- Four of these tie the two side cheeks of a telescopic fork together, and hold the fork down on two carriage beams.
- Datum: the beams' top face, and the fork's centreline.
- Cheeks: 9.5 mm plates, inner faces 276 mm apart, each with two 6.6 holes 20 mm apart and 9.5 mm up.
- The outer two lie along the beams, whose 8 mm grooves take M8 nuts at any point along the tie.
- The inner two carry a rack, 19 mm wide, on the centreline. Its foot is 19 mm up, with M5 threads in it.
- The outer two also carry an M8 stop post, 40 mm off the centreline, both on the same side. The fork can push it with 1.5 kN, 16 mm above the rack's foot level.
- With the fork out, the far tie is pulled up with 0.8 kN.
- Moving parts pass 24 mm up.
- 480 a year, all alike if possible.

The rack's foot and the cheeks' holes both fit a bar 19.05 high, so I saw 38.1 × 19.05 flat of 6061 to 276 long. That length sets the cheeks apart. The bar's top stays 5 mm below the moving parts.

Every tie gets every hole, so there is only one piece to make and any tie fits any of the four places. An outer one can still go in end for end, though. Its post then stands 80 mm from where it should, and the fork runs past it with nothing to stop it. So check that both posts stand on the side of the fork's own stop before the fork is driven. Two M6 threads in each end, 14 deep, hold the cheeks. Two 9 mm holes, 75 either side of the middle, take the screws into the beams. A 5.5 hole at the centre lets an M5 reach the rack from below, and an M8 thread 40 off centre takes the stop post.

The loads are small. The 0.8 kN lift is shared by two M8. A push of 1.5 kN on the stop gives 1,500 × 16 = 24 N m at its foot, which the tightened post passes into the bar through its seat.

CAD program (build123d, mm):

```python
"""Fork tie. Its z runs from cheek to cheek and its y stands upright; the origin is the bar's middle, 9.525 above the beams' top face."""

from build123d import *

Y = Vector(0, 1, 0)
Z = Vector(0, 0, 1)
BOTH = (1, -1)
UP = (Align.CENTER, Align.CENTER, Align.MIN)
BAR_S = 19.05
BAR_XL = 38.1
PITCH = {3: 0.5, 4: 0.7, 5: 0.8, 6: 1.0, 8: 1.25, 10: 1.5}
CORE = {3: 2.5, 4: 3.3, 5: 4.2, 6: 5.0, 8: 6.8, 10: 8.5}
CLEAR = {3: 3.4, 4: 4.5, 5: 5.5, 6: 6.6, 8: 9.0, 10: 11.0}
CHEEK_X = 138
TIE_HOLES = (-10, 10)
TIE_FEET = (-75, 75)
STOP_X = -40


def drill(points, along, d, depth):
    with Locations(*[Plane(p, z_dir=along) for p in points]):
        Cylinder(d / 2, depth, align=UP, mode=Mode.SUBTRACT)


def tap(points, along, d, depth):
    """Blind tapped holes, drilled two pitches deeper than the thread."""
    drill(points, along, d, depth)
    drill(points, along, CORE[d], depth + 2 * PITCH[d])


with BuildPart() as tie:
    Box(BAR_XL, BAR_S, 2 * CHEEK_X)
    for s in BOTH:
        tap([(d, 0, s * CHEEK_X) for d in TIE_HOLES], -s * Z, 6, 14)
    drill([(0, BAR_S / 2, x) for x in TIE_FEET], -Y, CLEAR[8], BAR_S)
    drill([(0, BAR_S / 2, 0)], -Y, CLEAR[5], BAR_S)
    drill([(0, BAR_S / 2, STOP_X)], -Y, 8, BAR_S)

result = tie.part
```
